Please design the rear wall of a condensate pan. The pan sits in the air duct of a cabinet air conditioner, stays wet for long periods and is washed in place. No water may get past this wall into the cabinet behind it.

Take x from the pan's centre and z from the underside of its sump, in mm.
- Pan floor: 1.5 mm aluminium 5052, whose rear edge must be joined watertight to the wall. Its underside runs from z 12 at x −224.5 down to z 0 at x 45, stays level to x 75, and rises to z 12 at x 224.5. Its upright ends reach z 27, the pan's rim.
- Frame: a steel sheet 3 mm behind the wall. Two 4.2 mm tapping screws come through it at x ±170, z −43, each with a 3 mm spacer. The pan's position may be 1 mm out in depth, and the wall must take that up.

Yearly need: 2,000.

The floor is 5052 aluminium, so the wall is too, and the two can be TIG-welded. Galvanised steel would lose its zinc at the seam, just where water stands. The wall is laser-cut from 1.52 mm sheet, stays flat, and is powder-coated with the finished pan.

Its outline follows the floor's underside and the rim, so it covers the floor's whole edge and leaves one continuous seam to weld.

The screws must not pierce the wetted part. Two lugs, 15 mm wide, therefore hang below the floor, each with a 3.2 mm pilot hole that the screw threads itself.

The lugs also take up the error in depth. From floor to screw they are about 50 mm long, and the screw clamps each one's end flat on its spacer, so bending one by 1 mm takes 12 × 70,000 × 4.4 / 50³ ≈ 30 N. At the lug's root that makes 30 × 25 / 5.8 ≈ 130 MPa. Beside the weld 5052 yields at about 90 MPa, so the lug's skin may take a slight set there; it is bent only once, and the metal is ductile enough for that. A lug of 17 mm would be some 25 times as stiff and would strain the seam.

The part in CadQuery (millimetres):

```python
"""Pan back. The underside of the sump, the brief's z = 0, lies at z = 388 here; y = 0 is the wall's rear face."""

import cadquery as cq

HEAVY = 1.52
PILOT = 3.2
PAN_HALF = 224.5
PAN_RIM = 415
SUMP_Z, SUMP_W, PAN_FALL = 388, 30, 12  # the floor falls to the sump from both ends, by 2.5 degrees or more
PAN_BACK_SCREW_X = 170
PAN_LUG = 15
PAN_BACK_SCREW_Z = 345
DRAIN_X = 60


def shifted(points, x, y):
    return [(u + x, v + y) for u, v in points]


def both_sides(x, zs):
    return [(s * x, z) for s in (-1, 1) for z in zs]


PAN_BACK_SCREWS = both_sides(PAN_BACK_SCREW_X, [PAN_BACK_SCREW_Z])
PAN_FLOOR = [(-PAN_HALF, SUMP_Z + PAN_FALL), (DRAIN_X - SUMP_W / 2, SUMP_Z), (DRAIN_X + SUMP_W / 2, SUMP_Z), (PAN_HALF, SUMP_Z + PAN_FALL)]
PAN_SECTION = [(-PAN_HALF, PAN_RIM), *PAN_FLOOR, (PAN_HALF, PAN_RIM)]
screws = PAN_BACK_SCREWS

wall = (
    cq.Workplane("XZ")
    .polyline(PAN_SECTION)
    .close()
    .extrude(HEAVY)
    .pushPoints(shifted(screws, 0, -PAN_LUG / 2))
    .rect(PAN_LUG, PAN_RIM - screws[0][1], centered=(True, False))
    .extrude(HEAVY)
    .pushPoints(screws)
    .circle(PILOT / 2)
    .cutBlind(HEAVY)
)

result = wall
```
